This propeller lifts an 18 g toy, so it must give 0.18 N in hover and somewhat more in a climb. It turns clockwise, seen from above, at 10,700 rpm through the air. About 1.4 mN·m is available.

Heights are from the toy's base. It goes up onto a gear's sleeve, 5.5 mm across with two flats 5.0 mm apart. The gear's underside, at 14.4 mm, is your stop. A bead 5.7 mm across at the sleeve's lower end must catch under your hub, which ends at 10.2.

Keep clear of the pinion: it and its shaft reach down to 14.4 mm, between radii 3.7 and 8.3. The guard below rises to 4.9 mm at radius 22, 7.4 at radius 30 and about 9.2 at radius 34.5, and fingers can bend it upward. Screw posts stand at radius 37. Vanes pass above 16.4 mm. Expect knocks and a few fingertips. 500,000 a year.

Lift at little power wants a large disc, so the blades reach 34.5 mm radius and leave 2.5 mm to the posts. There are three, about 10.7 mm wide in plan at the middle. Their pitch falls from 28° at the root to 9° at the tip, because the tip moves faster.

Polypropylene bends on a knock and is light. It is moulded with the parting along each blade's mean surface. Measured upright, blades are 0.85 mm thick in the middle and 0.76 mm at the trailing edge. Square to their slanting surface, that is 0.75 to 0.84 mm and 0.64 to 0.72 mm. This still fills: the 31 mm from hub to tip are about 50 times the thinnest edge, and polypropylene runs more than 100 times. The blades are cambered, and the leading edge is rounded 0.32 mm, for lift and for fingers.

The roots dip up to 0.6 mm, and so pass just over 1 mm under the pinion.

The hub is 7 mm across. Its bore is 0.08 mm tight on the sleeve, and its flats take the torque. A funnel at the top lets it start over the bead.

The part in CadQuery (millimetres):

```python
"""Propeller."""

import math
import cadquery as cq

draft = 1
lean = math.tan(math.radians(draft))
grip = 0.08  # interference of the hub on the gear's sleeve, whose bead also traps it
tower_z = 35.4
gear_z = 14.4
sleeve_d = 5.5
sleeve_flats = 5.0
blades = 3
blade_z, blade_t = 12.0, 0.85
blade_edge_t = 0.76  # both thicknesses are upright; square to its surface the trailing edge is 0.64 to 0.72
blade_nose_r = 0.32  # rounds the leading edge from both sides
prop_hub_d, prop_hub_z = 7, 10.2
blade_rows = ((2.8, -1.5, 1.6, 0.5, 28, 0.1), (7, -2.9, 3.5, 0.6, 25, 0.2), (14, -4.4, 5.2, 0.3, 19, 0.6), (21, -4.9, 5.8, 0, 15, 0.7), (28, -4.5, 5.2, 0, 12, 0.6), (32, -3.7, 4.1, 0, 10, 0.45), (34.8, -2.5, 2.7, 0, 9, 0.25))
prop_r = 34.5


def pin(d, z0, z1, mouth=0.0, taper=0.0):
    """A round plug from z0, where it has a lead-in of mouth, to z1."""
    way, r = math.copysign(1, z1 - z0), d / 2
    start = [(r + mouth, z0), (r, z0 + way * mouth)] if mouth else [(r, z0)]
    points = [(0, z0), *start, (r - taper * abs(z1 - z0), z1), (0, z1)]
    return cq.Workplane("XZ").polyline(points).close().revolve(360, (0, 0), (0, 1))


def blade_line(lead, trail, dip, pitch, camber):
    """Leading edge, middle and trailing edge of a blade section's mean line."""
    z, rise = blade_z - dip, (trail - lead) / 2 * math.tan(math.radians(pitch))
    return (lead, z + rise), ((lead + trail) / 2, z + camber), (trail, z - rise)


def blade():
    sections = []
    for u, *row in blade_rows:
        back, face = (
            [(v, z + side * t / 2) for (v, z), t in zip(blade_line(*row), (blade_edge_t, blade_t, blade_edge_t))]
            for side in (1, -1)
        )
        section = (
            cq.Sketch()
            .arc(*back)
            .segment(back[2], face[2])
            .arc(*face[::-1])
            .segment(face[0], back[0])
            .assemble()
            .vertices("<X")
            .fillet(blade_nose_r)
            .reset()
        )
        sections.append(section.wires().val().moved(cq.Plane.named("YZ", (u, 0, 0)).location))
    return cq.Workplane(obj=cq.Solid.makeLoft(sections)).intersect(pin(2 * prop_r, 0, tower_z))


one_blade = blade()
all_blades = cq.Workplane("XY").newObject(
    [one_blade.rotate((0, 0, 0), (0, 0, 1), i * 360 / blades).val() for i in range(blades)]
)
propeller = pin(prop_hub_d, gear_z, prop_hub_z, taper=lean).union(all_blades)

# Two flats take the torque from the gear's sleeve
bore = (
    cq.Workplane("XY", origin=(0, 0, prop_hub_z))
    .circle((sleeve_d - grip) / 2)
    .extrude(gear_z - prop_hub_z)
    .intersect(
        cq.Workplane("XY", origin=(0, 0, prop_hub_z))
        .box(sleeve_flats - grip, sleeve_d, gear_z - prop_hub_z, centered=(True, True, False))
    )
)
propeller = propeller.cut(bore).cut(pin(sleeve_flats - 0.2, gear_z, gear_z - 0.6, 0.45))

result = propeller
```
